Design the middle shell of a hoist's hand control, which carries the operator's display and buttons. 200 a year. Heights are from its lower edge.

1. A lower shell, 108 × 92 mm with 16 mm corners, enters it with a lip 104.5 × 88.5 mm and 2.5 mm high. An upper shell, 105.6 × 89.7 mm at its rim, starts at 67 mm, and its recess is 102.7 × 86.7 mm and 2.75 mm deep.
2. Two screws on long spacers clamp all three shells together; this one has no screws of its own.
3. On the front, four M12 push buttons sit 34 mm to each side of centre, 21 and 49 mm up. Their flanges are 14 mm across, and so are their hexagon nuts, tightened from inside with a socket.
4. A clear pane, 46 × 32 × 2 mm, is centred 34 mm up, flush with the front. It shows 40 × 26 mm.
5. A 4 mm light pipe sits 59 mm up.
6. A load cell 32 mm across runs down the middle.

This shell is a plain ring, open at top and bottom, so a core pulls straight out and one slide forms everything in the front. That suits ABS moulding.

The wall is 3.5 mm, and inside and outside both lean in by 1° toward the top, so it stays even while the part releases. A 2.5 mm lip on top and a 2.75 mm recess below locate the neighbours; the clamping screws do the rest.

The buttons need care. With 12.5 mm inside corners, the front wall is flat only to 38 mm from centre, but a nut centred at 34 mm reaches 42 mm. I therefore cut a flat seat, 92 mm wide, behind the front wall, so the nuts bear squarely. It leaves 1.7 mm of wall at the front corners, still more than the 1.5 mm behind the pane.

The buttons' flanges need seats as well. Outside, too, the front is flat only to 38 mm, but a flange reaches 41 mm, where the corner has fallen away by 0.3 mm. Each button hole therefore has a flat seat round it on the outside, 15 mm across, 0.5 mm deep and parallel to the front; the same slide forms it. At the seat's own edge the corner has fallen away by 0.4 mm, so the seat is still whole there. It leaves 3 mm of wall between flange and nut.

The window has a 2 mm step round it, 46.5 × 32.5 mm, in which the pane is glued flush. The button holes are 12.2 mm, and the light pipe presses into a 4 mm hole.

CAD program (build123d, mm):

```python
"""Head band. The part's z = 0 is its lower edge; BAND_TOP, BAND_LOW, LAMP_Z, WINDOW_Z and the heights in KEYS are above the floor."""

import math
from build123d import *

BAND_TOP = 2000
BAND_LOW = 1933
SHELL_WALL = 3.5
SHELL_LIP = 2.5
SHELL_PLAY = 0.25
BAND = (108, 92, 16)  # width, depth, corner radius
SHELL_DRAFT = 1
KEY_SEATS = 92
KEY_SEATS_H = 61
KEYS = [(x, z) for x in (-34, 34) for z in (1954, 1982)]
KEY_HOLE, LAMP_Z, LAMP_D = 12.2, 1992, 4
FLANGE_SEAT, FLANGE_SEAT_DEEP = 15, 0.5  # outside, round each button's hole
WINDOW, WINDOW_Z, PANE_LAP, PANE_T = (40, 26), 1967, 3, 2
HIGH = (Align.CENTER, Align.CENTER, Align.MAX)


def bore(d, depth):
    """A hole that runs down from each current location."""
    Cylinder(d / 2, depth, align=HIGH, mode=Mode.SUBTRACT)


def facing(origin, z, x=None):
    """The place at origin whose z axis points along z."""
    return Location(Plane(origin=origin, x_dir=x, z_dir=z))


BAND_H = BAND_TOP - BAND_LOW
BAND_IN = BAND_H * math.tan(math.radians(SHELL_DRAFT))  # by so much the band narrows upward
FRONT = Pos(0, -BAND[1] / 2, 0) * Rot(90 - SHELL_DRAFT, 0, 0)  # the band's front face: y runs up from its lower edge
RECESS = SHELL_LIP + SHELL_PLAY


def band_outline(inset, z=0):
    with BuildSketch(Plane.XY.offset(z)) as outline:
        RectangleRounded(BAND[0] - 2 * inset, BAND[1] - 2 * inset, BAND[2] - inset)
    return outline.sketch


def head_band_body():
    with BuildPart() as body:
        extrude(band_outline(0), amount=BAND_H, taper=SHELL_DRAFT)
        extrude(band_outline(BAND_IN + SHELL_WALL / 2, BAND_H), amount=SHELL_LIP)
    return body.part


def head_band_room():
    with BuildPart() as room:
        extrude(band_outline(SHELL_WALL), amount=BAND_H + SHELL_LIP, taper=SHELL_DRAFT)
        extrude(band_outline(SHELL_WALL / 2 - SHELL_PLAY), amount=RECESS)  # takes the lower shell's lip
        with BuildSketch():  # flat seats for the buttons' nuts
            with Locations((0, SHELL_WALL - BAND[1] / 2)):
                RectangleRounded(KEY_SEATS, BAND[1] / 4, 1.5, align=(Align.CENTER, Align.MIN))
        extrude(amount=KEY_SEATS_H, taper=SHELL_DRAFT)
    return room.part


with BuildPart() as band:
    add(head_band_body())
    add(head_band_room(), mode=Mode.SUBTRACT)
    with Locations(FRONT):
        with Locations((0, WINDOW_Z - BAND_LOW)):
            Box(*WINDOW, 2 * SHELL_WALL, align=HIGH, mode=Mode.SUBTRACT)
            Box(*[size + 2 * (PANE_LAP + SHELL_PLAY) for size in WINDOW], PANE_T, align=HIGH, mode=Mode.SUBTRACT)
        with Locations((0, LAMP_Z - BAND_LOW)):
            bore(LAMP_D, SHELL_WALL + 1)
        with Locations(*[(x, z - BAND_LOW, 1) for x, z in KEYS]):  # flat seats for the buttons' flanges, cut from 1 mm outside
            bore(FLANGE_SEAT, FLANGE_SEAT_DEEP + 1)
    with Locations(*[facing((x, -BAND[1] / 2, z - BAND_LOW), (0, -1, 0)) for x, z in KEYS]):
        bore(KEY_HOLE, SHELL_WALL + 2)

result = band.part
```
